- Gives a prosthetic thumb its clicks as the other hand swings it round: three positions, 40 degrees apart.
- Datum: swing axis, x = 0 at the rear face of the thumb's swivel, which lies toward +x.
- Swivel, of nylon: its rear face is free to be shaped between radius 5 and 8; inside radius 5 it is recessed by 1.2 mm. It turns on a fixed 3 mm pin.
- Palm: a 16.4 mm bore behind the swivel, free back to x −4.6, with two opposite keyways 3.4 mm wide out to radius 9.7, in line with the thumb at the middle one of its positions.
- Spring from behind: 6.5 mm outside, its front end at x −1, 43 N at rest and 58 N when compressed by 1 mm more.
- Wanted: it clicks at 0.4 to 0.75 N m, alike in both directions, and never jams.

A plunger pressed in from the side would load the pin sideways. Face teeth pushed along the axis don't, and they use the spring directly. Nine teeth give the 40-degree pitch and share the load.

The slope decides the click. Each ramp climbs 1 mm in 13 degrees, which is 34 degrees at the mean radius of 6.5 mm. With a friction of 0.3 (17 degrees) the teeth ask 43 N × 6.5 mm × tan 51° = 0.35 N m. Friction on the keys raises that to about 0.5, and to 0.65 as the spring is compressed. Equal slopes make both directions alike.

Two keys run in the palm's keyways with 0.2 mm a side, so the ring slides but cannot turn. Half a turn is four and a half teeth: with two like keys the ring could be put in the wrong way round, and would click at only two places, each 20 degrees off. So the key toward the thumb is 3 mm wide and the one away from it 4 mm, and the ring goes in one way only. The palm's designer is asked to widen the keyway away from the thumb from 3.4 to 4.4 mm; without that the ring doesn't go in. A hub of 9.6 mm enters the swivel's recess and leaves 2 mm of floor under the spring, which sits in a 6.9 mm pocket. The pin passes through a 3.4 mm hole.

PA12, sintered teeth up, runs on a nylon swivel without grease.

The part in FreeCAD (millimetres):

```python
"""Detent ring. Slides in the palm on two keys; a spring presses its teeth into the swivel's.

x runs along the swing axis; the swivel's rear face, the brief's x = 0, lies at x = 24 here.
"""

import math
import FreeCAD as App
import Part
from FreeCAD import Vector

GAP = 0.3  # the teeth's cutter reaches so far inside their inner radius
LEAD_IN = 0.3
SWIVEL_X = (24, 46)
SWIVEL_RANGE, SWIVEL_PLAY = (-5, 75), 0.2
SWIVEL_MIDDLE = sum(SWIVEL_RANGE) / 2
SWIVEL_PIN_D = 3
PLUG_X = (7, 14.5)
DETENT_TEETH, DETENT_R, DETENT_LIFT, DETENT_RAMP = 9, (5, 8), 1, 13  # face teeth; a ramp spans so many degrees and slopes at 34. With the friction of teeth and keys they click at 0.5 to 0.65 N m
DETENT_STEP = 360 / DETENT_TEETH
DETENT_BACK, DETENT_KEY_W, DETENT_WIDE_KEY_W, DETENT_KEY_R = 21, 3, 4, 9.5  # the wide key, away from the thumb, lets the ring in one way only
DETENT_SPRING_D = 6.5
DETENT_SPRING_X = (PLUG_X[1], 23)
ORIGIN, AXIS = Vector(0, 0, 0), Vector(1, 0, 0)


def both(half):
    return -half, half


def slab(x, y, z):
    """A box between limits."""
    return Part.makeBox(x[1] - x[0], y[1] - y[0], z[1] - z[0], Vector(x[0], y[0], z[0]))


def shaft(d, x):
    """A cylinder along x, between limits."""
    return Part.makeCylinder(d / 2, x[1] - x[0], Vector(x[0], 0, 0), AXIS)


def lead_in(d, x, size=LEAD_IN):
    """The cutter that chamfers the mouth of a bore that begins at x and runs along +x."""
    return Part.makeCone(d / 2 + size, d / 2, size, Vector(x, 0, 0), AXIS)


def face_teeth(tip_x, way, first):
    """The gaps between face teeth whose tips lie at tip_x; way: toward their roots."""
    depth, mouth = DETENT_LIFT + SWIVEL_PLAY, (DETENT_STEP + 2 * DETENT_RAMP) / 4
    corners = [(tip_x + way * x, side * math.tan(math.radians(mouth - DETENT_RAMP * x / DETENT_LIFT))) for x, side in ((-0.1, -1), (depth, -1), (depth, 1), (-0.1, 1))]
    wires = []
    for r in (DETENT_R[0] - GAP, DETENT_R[1] + 0.1):
        points = [Vector(x, r * y, r) for x, y in corners]
        wires.append(Part.makePolygon(points + points[:1]))
    gap = Part.makeLoft(wires, True, True)
    return [gap.rotated(ORIGIN, AXIS, first + k * DETENT_STEP) for k in range(DETENT_TEETH)]


def detent_keys(x):
    narrow = slab(x, both(DETENT_KEY_W / 2), both(DETENT_KEY_R))
    wide = slab(x, both(DETENT_WIDE_KEY_W / 2), (0, DETENT_KEY_R))
    return narrow.fuse(wide).removeSplitter().rotated(ORIGIN, AXIS, SWIVEL_MIDDLE)


tips = SWIVEL_X[0] + DETENT_LIFT
part = shaft(2 * DETENT_R[1], (DETENT_BACK, tips))
part = part.makeChamfer(0.3, [e for e in part.Edges if e.BoundBox.XMax < DETENT_BACK + 0.1])
part = part.cut(face_teeth(tips, -1, SWIVEL_MIDDLE + DETENT_STEP / 2))
part = part.fuse(shaft(2 * (DETENT_R[0] - 0.2), (DETENT_BACK, tips))).removeSplitter()

# the narrow key's top is also the floor of the gap above it, in one face
keys = detent_keys((DETENT_BACK, SWIVEL_X[0] - SWIVEL_PLAY))
part = part.cut(keys).fuse(keys).removeSplitter()

for cutter in (
    shaft(DETENT_SPRING_D + 2 * SWIVEL_PLAY, (DETENT_BACK, DETENT_SPRING_X[1])),
    shaft(SWIVEL_PIN_D + 2 * SWIVEL_PLAY, (DETENT_BACK, tips)),
    lead_in(DETENT_SPRING_D + 2 * SWIVEL_PLAY, DETENT_BACK),
    lead_in(SWIVEL_PIN_D + 2 * SWIVEL_PLAY, DETENT_SPRING_X[1]),
):
    part = part.cut(cutter)

result = part.removeSplitter()
Part.show(result)
```
